Each drive wheel of a robotic mower has a three-stage gearbox inside its hollow. Design the outer case. The origin is the output axis at the motor plate's back; z points outward, in mm.
- The plate is 3 thick. A 2.9 high spigot on it enters the case, and a 2 mm O-ring seals round it.
- Gear axes: output (0, 0), second (-6.4, 40.1), first (25.4, 31.0), motor (37.5, 4.9). Output wheel: tip radius 33.4, teeth loaded around z 28.
- Idlers turn on 4 × 40 dowels that start at z 1.5. Their wheels' tip radii are 24.6 (first) and 27.7 (second). Their pinions end at z 22.2 (first) and 32 (second).
- Shaft: two 12 × 28 × 8 bearings at z 37 and 57, and a 15 × 28 × 7 seal at z 66.
- Screws, 4.2 mm thread-forming: (-47, 40), (-44, -24), (44, -26), (62, 28).
- The wheel's hollow is 170 across; its hub starts at z 76.
- Loads at the wheel: 102 N upward at z 55, 30 N sideways at radius 98, 6 Nm peak torque.
- Wet grass outside, grease inside. 40,000 a year.

The bearings carry the wheel, so the case is structure as well as cover. I mould it in PA6-GF30, which is stiff and stands grease.

The weight acts between the bearings and puts 102 × 14 / 20 = 71 N on the outer one. The sideways push adds 30 × 98 / 20 = 147 N. At peak torque the output wheel's teeth push with about 200 N, 13 mm inboard of the inner bearing, which makes 200 × 33 / 20 = 330 N there. Even all of this on one 28 × 8 mm seat is under 2.5 MPa.

Both seats are 27.9 mm for a press fit. Between them the bore drops to 25.8 mm and gives each bearing a shoulder; two cores meet there. Six ribs tie this nose to the roof. It ends at z 73.5, 2.5 mm short of the wheel's hub.

Bosses reach down to 0.25 mm from the idler pinions and hold the dowels' outer ends, so no pin is left cantilevered.

The O-ring lies in a rebate and is squeezed across, from 2 to 1.55 mm. It therefore doesn't push the flange off its four screws.

The model, in build123d:

```python
"""Gear case."""

import math
from build123d import *

WALL, THIN, SEAT_LAND = 3, 2.5, 2.9
CLEAR = 4.6
STAGES = [(0.8, 12, 60), (1, 12, 54), (1.25, 13, 52)]  # module, pinion, wheel: 90 to 1, greased for life
STAGE_WAYS = [-65, -16, 99]  # degrees from each wheel's axis to its pinion's
GEAR_SCREWS = [(-47, 40), (-44, -24), (44, -26), (62, 28)]
CASE_ROOF = 37.5
BEARING_Z = (37, 57)
SEAL_Z = 66
PIN_Z = 1.5
SPIGOT_PLAY = 0.15
GLAND = (1.55, 2.5)
GEAR_LEVELS = {"motor pinion": (5, 13.5), "first wheel": (6, 13), "first pinion": (14.2, 22.2), "second wheel": (15, 22.3), "second pinion": (24, 32), "output wheel": (24.6, 33)}


def level(z):
    return Plane.XY.offset(z)


def peg(d, z0, z1, at=(0, 0), draft=1.0):
    """A boss or a core pin: d across at z0, narrowing toward z1 by its draft."""
    high, base = abs(z1 - z0), Plane((*at, z0), x_dir=(1, 0, 0), z_dir=(0, 0, z1 - z0))
    return Solid.make_cone(d / 2, d / 2 - high * math.tan(math.radians(draft)), high, base) if draft else Solid.make_cylinder(d / 2, high, base)


def bore(d, z0, z1, at=(0, 0)):
    return peg(d, z0, z1, at, 0)


def wrap(circles, grown=0.0):
    """The outline of a belt round circles (x, y, r), listed anticlockwise."""
    circles = [(x, y, r + grown) for x, y, r in circles]
    spot = lambda c, a: Vector(c[0] + c[2] * math.cos(a), c[1] + c[2] * math.sin(a))
    pairs = list(zip(circles, circles[1:] + circles[:1]))
    ways = [math.atan2(b[1] - a[1], b[0] - a[0]) - math.acos((a[2] - b[2]) / math.hypot(b[0] - a[0], b[1] - a[1])) for a, b in pairs]
    edges = []
    for (a, b), before, way in zip(pairs, ways[-1:] + ways, ways):
        edges += [Edge.make_three_point_arc(spot(a, before), spot(a, before + (way - before) % math.tau / 2), spot(a, way)), Edge.make_line(spot(a, way), spot(b, way))]
    return Face(Wire(edges))


def drafted(face, z0, z1, draft=1.0):
    """The outline at z0, drawn to z1 and narrowing by its draft."""
    face = face.moved(Location((0, 0, z0)))
    face = face if face.normal_at().Z * (z1 - z0) > 0 else -face
    straight = Solid.extrude(face, (0, 0, z1 - z0))
    if not draft:
        return straight
    return straight.draft([f for f in straight.faces() if abs(f.normal_at().Z) < 0.5], Plane((0, 0, z0), z_dir=(0, 0, z1 - z0)), draft)


def seat(d, floor, mouth, at=(0, 0)):
    """A moulded bore for a close fit, tight or sliding by its d: straight at its floor, with draft toward its mouth."""
    land = floor + math.copysign(SEAT_LAND, mouth - floor)
    return [bore(d, floor, land, at), peg(d, land, mouth, at, -0.55)]


def rib(a, b, z0, z1, root=2.2, draft=0.6, end_z=None):
    """A rib from a to b that stands on z0; with end_z it runs down to that height at b, as a gusset."""
    a, b = Vector(*a), Vector(*b)
    along = (b - a).normalized()
    across = Vector(-along.Y, along.X)

    def end(at, top, lean):
        thin = abs(top - z0) * math.tan(math.radians(draft))
        foot, tip = at + Vector(0, 0, z0), at + along * lean * thin + Vector(0, 0, top)
        return Wire.make_polygon([foot - across * root / 2, foot + across * root / 2, tip + across * (root / 2 - thin), tip - across * (root / 2 - thin)])

    return Solid.make_loft([end(a, z1, 1), end(b, z1 if end_z is None else end_z, -1)], ruled=True)


def polar(r, degrees, at=(0, 0)):
    return at[0] + r * math.cos(math.radians(degrees)), at[1] + r * math.sin(math.radians(degrees))


def around(count, start=0.0):
    return [start + k * 360 / count for k in range(count)]


def gear_axes():
    """The axes of output gear, second gear, first gear and motor, on the gearbox's plate."""
    axes = [(0, 0)]
    for (module, pinion, wheel), way in zip(STAGES[::-1], STAGE_WAYS[::-1]):
        axes.append(polar(module * (pinion + wheel) / 2, way, axes[-1]))
    return axes


def gear_room(grown=0.0):
    output, second, first, motor = gear_axes()
    return wrap([(*output, 36.5), (*motor, 18), (*first, 27), (*second, 30.5)], grown)


def gearbox_flange():
    output, second, first, motor = gear_axes()
    a, b, c, d = [(*at, 6.5) for at in GEAR_SCREWS]
    return wrap([a, b, (*output, 41), c, (*motor, 26), d, (*first, 31.5), (*second, 35)])


_, second, first, _ = gear_axes()
roof, nose = CASE_ROOF + THIN, SEAL_Z + 7.5
with BuildPart() as case:
    add([drafted(gearbox_flange(), WALL, 2 * WALL, 0), drafted(gear_room(4.1), WALL, 8), drafted(gear_room(THIN), WALL, roof), peg(34.6, roof, nose)])
    add([rib(polar(15.5, a), polar(34, a), roof - 1, nose - 6, 2.4, end_z=roof + 2) for a in around(6, 8)] + [peg(8.6, roof, roof + 4, at) for at in (first, second)])
    add(drafted(gear_room(), WALL, CASE_ROOF), mode=Mode.SUBTRACT)
    # The O-ring is squeezed across, between this rebate and the plate's spigot, and so puts no load on the screws
    add([drafted(gear_room(GLAND[0] - SPIGOT_PLAY), WALL, WALL + GLAND[1], 0), drafted(gear_room(GLAND[0] + 0.15), WALL, WALL + 0.55, 30)], mode=Mode.SUBTRACT)
    for at, gear in ((first, "first pinion"), (second, "second pinion")):
        add(peg(8.8, CASE_ROOF, GEAR_LEVELS[gear][1] + 0.25, at))
        add(seat(4.06, PIN_Z + 40.3, GEAR_LEVELS[gear][1], at), mode=Mode.SUBTRACT)
    # Seats of two 6001 bearings and a 15 x 28 x 7 shaft seal
    add([*seat(27.9, BEARING_Z[0] + 8, CASE_ROOF), peg(25.8, BEARING_Z[0] + 8, BEARING_Z[1], draft=0.6), *seat(27.9, BEARING_Z[1], nose)], mode=Mode.SUBTRACT)
    add([Solid.make_cone(14, 14.5, 0.5, level(nose - 0.5))] + [bore(CLEAR, WALL, 2 * WALL, at) for at in GEAR_SCREWS], mode=Mode.SUBTRACT)

result = case.part
```
